This rib closes the root of a removable foam wing, ties its two spars together and keeps the wing from sliding off the body, a pull of about 35 N; 150 are needed a year, for outdoor use. From the aircraft's centreline (x forward, y outboard, z up) the root section lies at y 235 from x 192 to −200, and the foam behind it leans 1.5°, from y 237 at z 234 to y 238.5 at z 290. Spars of Ø15.9 at x 35 and Ø9.9 at x −60 pass through at z 249, slide into sleeves in the body and are to be held square, a 20 × 8 electrical plug sits at x −28, z 250, and the body offers a slot 23 wide, 5.6 high and open from y 207, centred at x 7 with its floor at z 249, and an upright M4 screw at x 7, y 217 that clamps what enters the slot to that floor.

The rib joins a curved outline, two collars, a plug box and a tongue in one piece. At 150 a year I sinter it in PA12 and need no mould.

Its back follows the foam's lean, so the plate grows from 2 mm at the bottom to 3.5 mm at the top and the glue line stays even. A 2 mm plate alone would hold the tubes poorly, so collars reach 12 mm into the wing. Their bores are 0.4 mm over the spars, for glue. That play would let a tube lean 1.6°, so the glue sets with both spars in the body's sleeves, which hold them square.

The tongue is 22 × 5 mm and ends at y 208, inside the slot, where it lies on the floor with 0.6 mm free above. Its tapered tip finds the mouth as the wing slides on. A Ø5 hole takes the M4 screw with some play, because the spars, not the screw, locate the wing. Beside the hole 17 × 5 mm remains, under 1 MPa at 35 N. The plug's opening has 0.2 mm all round. The plate stops at x −184, short of the trailing edge.

The part in build123d (millimetres):

```python
"""Left root rib."""

import math
from bisect import bisect
from functools import cache
from build123d import *

Y = Vector(0, 1, 0)
Z = Vector(0, 0, 1)
CUT = Mode.SUBTRACT
DRAFT = 1.5
GLUE_GAP = 0.3
LEAD_IN = 0.4
SHARES = (0.02, 0.08, 0.2, 0.38, 0.58, 0.76, 0.9)
FOIL_BELOW = (0.40, 0.68, 0.92, 1, 0.85, 0.58, 0.30)
FOIL_ABOVE = (0.32, 0.65, 0.95, 1, 0.76, 0.46, 0.22)  # upper surface
ROOT_Y = 235
TAIL_EDGE = 3  # blunt trailing edge
WING_ROWS = [
    (235, 192, 262, -200, 246, 22, 34, 3),
    (300, 171, 257, -208, 245, 20, 32, 3),
    (500, 124, 245, -233, 242, 15, 30, 3),
    (700, 57, 233, -259, 239, 11, 26, 3),
    (900, -28, 219, -285, 236, 8, 21, 3),
    (1000, -76, 214, -298, 235, 7, 18, 3),
    (1028, -108, 221, -304, 236, 6, 16, 3),
    (1046, -137, 231, -309, 239, 6, 17, 4),
    (1054, -150, 242, -311, 247, 10, 18, 7),
    (1062, -168, 262, -312, 267, 13, 17, 9),
    (1076, -202, 300, -312, 305, 11, 12, 9),
    (1090, -242, 338, -312, 343, 9, 9, 9),
]
SPAR_Z = 249
MAIN_X = 35
MAIN_D = 16
REAR_X = -60
REAR_D = 10
SPARS = ((MAIN_X, MAIN_D), (REAR_X, REAR_D))
RIB_T, RIB_AFT, COLLAR = 2, -184, 12
PLUG_AT, PLUG_SIZE = Vector(-28, ROOT_Y, 250), (20, 8)
LOCK_AT = Vector(7, 217, 251.5)
TONGUE = (22, 5)


def eased(rows, at):
    """The row at a station, on curves that pass through the given rows and never overshoot them."""
    k = min(max(bisect([r[0] for r in rows], at) - 1, 0), len(rows) - 2)
    rates = [[(v - u) / (b[0] - a[0]) for u, v in zip(a, b)] for a, b in zip(rows, rows[1:])]
    slopes = [rates[0], *([2 * p * q / (p + q) if p * q > 0 else 0 for p, q in zip(a, b)] for a, b in zip(rates, rates[1:])), rates[-1]]
    h = rows[k + 1][0] - rows[k][0]
    t = (at - rows[k][0]) / h
    return [(1 + 2 * t) * (1 - t) ** 2 * a + t * (1 - t) ** 2 * h * p + t * t * (3 - 2 * t) * b + t * t * (t - 1) * h * q
            for a, b, p, q in zip(rows[k], rows[k + 1], slopes[k], slopes[k + 1])]


def section(y, nose_x, nose_z, tail_x, tail_z, heights, edge):
    """One curve from the trailing edge along the underside, round the nose and back over the top."""
    places = [(nose_x + share * (tail_x - nose_x), y, z) for share, z in zip(SHARES * 2, heights)]
    count, runs = len(SHARES), [*(math.sqrt(share) for share in SHARES), 1]
    points = [(tail_x, y, tail_z - edge / 2), *places[:count][::-1], (nose_x, y, nose_z), *places[count:], (tail_x, y, tail_z + edge / 2)]
    return Edge.make_spline([Vector(p) for p in points], parameters=[*(-r for r in runs[::-1]), 0, *runs])


def wing_section(y):
    _, nose_x, nose_z, tail_x, tail_z, depth, height, edge = eased(WING_ROWS, y)
    chord = [nose_z + share * (tail_z - nose_z) for share in SHARES]
    below = [z - f * depth - s * (edge - TAIL_EDGE) / 2 for z, f, s in zip(chord, FOIL_BELOW, SHARES)]
    above = [z + f * height + s * (edge - TAIL_EDGE) / 2 for z, f, s in zip(chord, FOIL_ABOVE, SHARES)]
    return section(y, nose_x, nose_z, tail_x, tail_z, below + above, edge)


def closed(curve):
    return Wire([curve, Edge.make_line(curve @ 1, curve @ 0)])


def corners(x0, x1, y0, y1):
    return [(x0, y0), (x1, y0), (x1, y1), (x0, y1)]


def plan(points, radius=0.0, plane=Plane.XY):
    """A polygon with rounded corners, as a sketch on a plane."""
    turn = sum(a[0] * b[1] - b[0] * a[1] for a, b in zip(points, [*points[1:], points[0]]))
    with BuildSketch(plane) as sketch:
        Polygon(*(points if turn > 0 else points[::-1]), align=None)
        if radius:
            fillet(sketch.vertices(), radius)
    return sketch.sketch


def side_plane(y):
    """Sketch plane at y with x forward and its second axis up; it looks toward -y."""
    return Plane.XZ.offset(-y)


def block(x0, x1, y0, y1, z0, z1, mode=Mode.ADD):
    add(Solid.make_box(x1 - x0, y1 - y0, z1 - z0, Plane((x0, y0, z0))), mode=mode)


def pin(at, along, d, length):
    return Solid.make_cylinder(d / 2, length, Plane(at, z_dir=along))


def boss(at, along, d, length):
    add(pin(at, along, d, length))


def bore(at, along, d, depth):
    add(pin(at, along, d, depth), mode=CUT)


def seat_bore(at, along, d, depth):
    """A bore with a lead-in."""
    bore(at, along, d, depth)
    add(Solid.make_cone(d / 2 + LEAD_IN, d / 2 - LEAD_IN, 2 * LEAD_IN, Plane(at, z_dir=along)), mode=CUT)


@cache
def make_left_root_rib():
    """Closes the wing's root, ties both spars and carries the plug and the tongue that the wing screw locks. It is bonded with the spars in their sleeves."""
    face = ROOT_Y + RIB_T
    with BuildPart() as rib:
        extrude(Face(closed(wing_section(ROOT_Y))), RIB_T + 2, dir=Y)
        split(bisect_by=Plane((0, face - 0.6, 210), z_dir=(0, -1, math.tan(math.radians(DRAFT)))))
        split(bisect_by=Plane.YZ.offset(RIB_AFT))
        for x, d in SPARS:
            boss((x, face - 1, SPAR_Z), Y, d + 4, COLLAR + 1)
            seat_bore((x, face + COLLAR, SPAR_Z), -Y, d + GLUE_GAP, RIB_T + COLLAR)
        (wide, high), (x, _, z) = PLUG_SIZE, PLUG_AT
        block(x - wide / 2 - 2, x + wide / 2 + 2, face - 1, face + 10, z - high / 2 - 2, z + high / 2 + 2)
        extrude(plan(corners(x - wide / 2 - 0.2, x + wide / 2 + 0.2, z - high / 2 - 0.2, z + high / 2 + 0.2), plane=side_plane(face + 10)), RIB_T + 10, mode=CUT)
        (wide, high), (x, y, z) = TONGUE, LOCK_AT
        tongue = [(x - wide / 2, face - 1), (x - wide / 2, y - 7), (x - wide / 2 + 3, y - 9), (x + wide / 2 - 3, y - 9), (x + wide / 2, y - 7), (x + wide / 2, face - 1)]
        extrude(plan(tongue, plane=Plane.XY.offset(z)), high / 2, both=True)
        bore((x, y, z - high), Z, 5, 2 * high)
    return rib.part


result = make_left_root_rib()
```
